Bronze fuse clips can relax after years of warmth, and then they run hotter. I want a separate spring on each clip that keeps its two leaves pressed on the fuse. It carries no current by design.

Heights are from the strap under the clip, widths from the clip's screw. The clip's base is 1 mm thick. The screw has a 9.5 mm head on a 10 mm washer, and must still go in and turn with the spring in place. On the cross line through the screw, a slot 3 mm wide starts 6 mm out on each side and runs through the foot of the leaf up to a height of 5 mm.

At the fuse's axis, 20 mm up, the leaves measure 27.6 mm over their outsides when empty and 29.0 mm with a fuse in. The fuse's underside is at 6.5 mm. Ribs of the moulding stand 17.5 mm out.

Dry indoor air, 9,000 a year.

One bent wire can press both leaves toward each other, so the forces balance within the spring and it needs no fixing. I chose 1.5 mm stainless spring wire: it keeps its force at temperatures that relax bronze, and needs no plating.

The middle of the wire lies on the clip's base and passes round one side of the screw's head, 6 mm from its centre. That clears the washer by 0.25 mm, so the screw can be fitted and tightened afterwards. The wire's top is at 2.5 mm, 4 mm below the fuse.

From there each end runs out through its slot, turns up behind the leaf and ends at 24 mm, 4 mm above the fuse's axis. It therefore presses where the leaf is widest. The slots' upper edges keep the spring from lifting off.

The legs are 27.2 mm apart inside, so they already press the empty clip. A fuse spreads each by (29.0 − 27.2) / 2 = 0.9 mm. Bends have a 3 mm radius on the wire's centre line. Over the legs it measures 30.2 mm, inside the ribs.

The part in CadQuery (millimetres):

```python
"""Clip spring."""

import math

import cadquery as cq

FERRULE = 27
CLIP_T = 1
CLIP_GRIP = 0.7
FUSE_Z = 20
CLIP_WIRE = 1.5


def wire_path(radius, points):
    """A polyline through the points, its corners rounded to the radius."""
    points = [cq.Vector(*p) for p in points]
    edges = []
    start = points[0]
    for a, b, c in zip(points, points[1:], points[2:]):
        u, v = (b - a).normalized(), (c - b).normalized()
        setback = radius * math.tan(u.getAngle(v) / 2)
        p, q = b - u * setback, b + v * setback
        edges += [cq.Edge.makeLine(start, p), cq.Edge.makeTangentArc(p, u, q)]
        start = q
    edges.append(cq.Edge.makeLine(start, points[-1]))
    return cq.Wire.assembleEdges(edges)


def clip_spring_path():
    """Round the screw's head, out through the leaves' slots and up their backs."""
    y, z = FERRULE / 2 - CLIP_GRIP + CLIP_T + CLIP_WIRE / 2 - 0.2, CLIP_T + CLIP_WIRE / 2
    half = [(-6, 4, z), (0, 7, z), (0, y, z), (0, y, FUSE_Z + 4)]
    return wire_path(2 * CLIP_WIRE, [(a, -b, c) for a, b, c in half[::-1]] + half)


d = CLIP_WIRE
path = clip_spring_path()

result = cq.Workplane("XY", origin=path.startPoint().toTuple()).circle(d / 2).sweep(path)
```
